Each of a model glider's six control surfaces is moved by a pushrod, through a small lever fixed to the foam. That lever is this part. Origin: the centre of its seat on the foam, x aft, z away from the foam, in mm.

- The hinge line runs 9 ahead of the origin, but 10 ahead on the rudder, whose hinge is raked. The pushrod should connect level with it, so that travel is equal both ways.
- The pushrod's clevis has a 1.6 pin and a 2.4 gap between its cheeks.
- Lever wanted: the pin between 10 and 13 above the foam.
- Load: 16 N along x, either way, when a servo stalls.
- A backplate on the far side of the foam has two bosses, 3.6 in diameter, at x 1, y ±3.4. They take 1.7 mm tapping screws.
- On the wing the seat is the panel's flat underside. At the tail it is a flat cut into the foam, 12.6 wide, from x −9 to 17.8.
- 60,000 a year, one design for all positions.

At 60,000 a year a small injection moulding is the obvious route. Nylon suits it because the pin turns in the plastic itself, and it is tough enough for knocks in the grass.

The base is 11 × 12 mm and 1.2 mm thick, to spread the load over soft foam. From it a blade 1.6 mm thick leans forward to an eye at x −9, 11.5 mm up, directly level with the hinge on all surfaces but the rudder. There it sits 1 mm behind, and the pushrod's travel for 25° of rudder differs by about 3% between the two ways, too little to call for a second design. The blade leaves 0.4 mm on each side in the clevis.

At a stall, 16 N × 11.5 mm bends the blade's 9 mm long root with about 8.5 MPa, which is low for nylon. The eye's hole is 1.8 mm for the 1.6 mm pin, with 1.4 mm of material round it. Two 1.9 mm screw holes stand one on each side of the blade, so the screws clamp it evenly. The part is symmetrical about the blade and fits left and right alike.

The model, in build123d:

```python
"""Horn. Its base lies on z = 0, and its eye leans forward to the hinge line."""

from build123d import *

HORN_BASE = (11, 12)
HORN_T = 1.2
HORN_BLADE = 1.6
HORN_AFT, HORN_REACH, HORN_HOLE = 9, 11.5, 1.8
HORN_SCREWS = [(1, -3.4), (1, 3.4)]
HORN_SCREW_HOLE = 1.9

(length, width), eye = HORN_BASE, (-HORN_AFT, HORN_REACH)
with BuildPart() as horn:
    with BuildSketch(Plane.XZ):
        with Locations((0, HORN_T / 2)):
            Rectangle(length, HORN_T)
    extrude(amount=width / 2, both=True, taper=0.6)
    with BuildSketch(Plane.XZ):
        Polygon((1 - length / 2, HORN_T / 2), (length / 2 - 1, HORN_T / 2), (length / 2 - 1, HORN_T + 0.5), (eye[0] + 1.4, eye[1] + 1.7), (eye[0] - 1.9, eye[1] - 1.1), align=None)
        with Locations(eye):
            Circle(2.3)
            Circle(HORN_HOLE / 2, mode=Mode.SUBTRACT)
    extrude(amount=HORN_BLADE / 2, both=True)
    with Locations(*[(x, y, 2 * HORN_T) for x, y in HORN_SCREWS]):
        Hole(HORN_SCREW_HOLE / 2, 3 * HORN_T)

result = horn.part
```
